- Upper part of the fence round a claw machine's prize chute. Its height sets how hard it is to win.
- Players must see prizes through it.
- Datum: machine centre, x right, y back; heights above the ground.
- It stands inside a fixed lower fence, an upright angle whose inner faces lie at x = −50 and y = −54 and whose top is at 630. That fence has four M4 clearance holes at height 600: at x −80 and −190 on one leg, y −80 and −190 on the other.
- Screw heads 5.5 mm across and 2.4 mm high stand on the lower fence's inner faces at height 452.
- Windows lie at x and y = −225. The chute needs at least 130 mm clear from x = −190 rightward.
- The top edge must be settable from about 680 to 800 in steps of some 40 mm.
- Load: bumps from 0.2 kg toys. 600 a year.

The guard has to be clear, light and easy to reset, so it is 4 mm acrylic, laser cut and bent hot over a form into one upright angle. One bend with a 4 mm inside radius leaves no joint in the player's view, and the corner stiffens both legs.

Its outer faces lie flat on the lower fence. At 4 mm thick the inner face comes to x = −54, which leaves the chute 136 mm, or almost 134 mm at the bolt heads. The legs end at −221, about 4 mm from the windows.

The sheet is 223 mm high. Columns of 4.5 mm holes at 40 mm pitch match the fence's four bolt holes. On the lowest row the top stands at 798; each row higher drops it by 40 mm, to 678 on the fourth. There the foot is at 455, just above the screw heads. A fifth row is not needed for this range, nor could it be used: it would put the foot at 415, and the screw heads would hold the sheet 2.4 mm off the fence. So each column has four holes.

The model, in CadQuery:

```python
"""Upper guard. x and y count from the machine's centre, z from the guard's foot, which stands 575 above the ground in the highest setting."""

import cadquery as cq

CLEAR_M4 = 4.5
NOTCH_X = -46
NOTCH_Y = -50
GUARD_T = 4
GUARD_END = -221
HIGH_GUARD = (575, 798)
GUARD_COLUMNS, GUARD_ROW_Z, GUARD_ROWS, GUARD_PITCH = (-80, -190), 600, 4, 40  # a fifth row would lay the sheet over the fence's screw heads


def holes(plane, origin, d, points, reach=6):
    """Holes that reach so far to each side of the points on an upright plane."""
    return cq.Workplane(plane, origin=origin).pushPoints(points).circle(d / 2).extrude(reach, both=True)


def guard_body(layer, height, rows):
    """An acrylic angle, the lower fence (layer 0) or the guard inside it (layer 1), with holes at the rows' heights above its foot."""
    x, y = NOTCH_X - (layer + 0.5) * GUARD_T, NOTCH_Y - (layer + 0.5) * GUARD_T
    outer = (x + GUARD_T / 2, y + GUARD_T / 2)
    inner = (x - GUARD_T / 2, y - GUARD_T / 2)
    points = [(c, z) for c in GUARD_COLUMNS for z in rows]
    return (
        cq.Workplane("XY")
        .polyline([
            (GUARD_END, outer[1]),
            outer,
            (outer[0], GUARD_END),
            (inner[0], GUARD_END),
            inner,
            (GUARD_END, inner[1]),
        ])
        .close()
        .extrude(height)
        .edges(cq.selectors.NearestToPointSelector((*outer, height / 2)))
        .fillet(2 * GUARD_T)
        .edges(cq.selectors.NearestToPointSelector((*inner, height / 2)))
        .fillet(GUARD_T)
        .cut(holes("XZ", (0, y, 0), CLEAR_M4, points))
        .cut(holes("YZ", (x, 0, 0), CLEAR_M4, points))
    )


foot, top = HIGH_GUARD
result = guard_body(1, top - foot, [GUARD_ROW_Z - foot + k * GUARD_PITCH for k in range(GUARD_ROWS)])
```
